Keep a rod's ball joint 20 mm away from the boss that carries it. A 12 mm pin passes through ball, spacer and boss, and an M12 nut clamps all three. The ball's end is a flat of 15.4 mm, and the eye round it has a mouth of 18.8 mm, 2 mm behind that flat; the eye tilts a little in use and must touch nothing. Through the ball the rod loads the pin sideways with up to 1 kN, 28 mm from the boss. Each robot takes two, so 600 a year, indoors.

Clamped between ball and boss, the tube does more than keep a distance: it stiffens the pin. At 18 mm outside and 12.1 mm inside it has about four times the pin's own bending stiffness. A larger diameter would stiffen it further but take tilt from the eye; at 18 mm the eye can tilt by about 12° before its face meets the spacer's edge.

The bore has 0.1 mm of clearance for easy fitting, since the pin is located by the boss. The length of 20 mm is turned with both ends square; a slanted end would bend the pin as the nut is tightened. C45 bar is strong enough for the clamping. Small chamfers, 0.5 mm outside and 0.3 mm inside, keep burrs off the faces.

CAD program (FreeCAD, mm):

```python
"""Short spacer."""

import FreeCAD as App
import Part
from FreeCAD import Vector

REAR_ROD_Y = 112
BRACKET_Y = 72
BRACKET_THICK = 12
BALL_WIDE = 16
PIN_D = 12
SPACER_D = 18
SHORT_SPACER = REAR_ROD_Y - BALL_WIDE / 2 - BRACKET_Y - BRACKET_THICK


def rims(shape, radius):
    return [e for e in shape.Edges if isinstance(e.Curve, Part.Circle) and abs(e.Curve.Radius - radius) < 1e-6]


def bush(bore, outside, long):
    piece = Part.makeCylinder(outside / 2, long)
    piece = piece.cut(Part.makeCylinder(bore / 2, long + 2, Vector(0, 0, -1)))
    piece = piece.makeChamfer(0.5, rims(piece, outside / 2))
    return piece.makeChamfer(0.3, rims(piece, bore / 2))


result = bush(PIN_D + 0.1, SPACER_D, SHORT_SPACER)
Part.show(result)
```
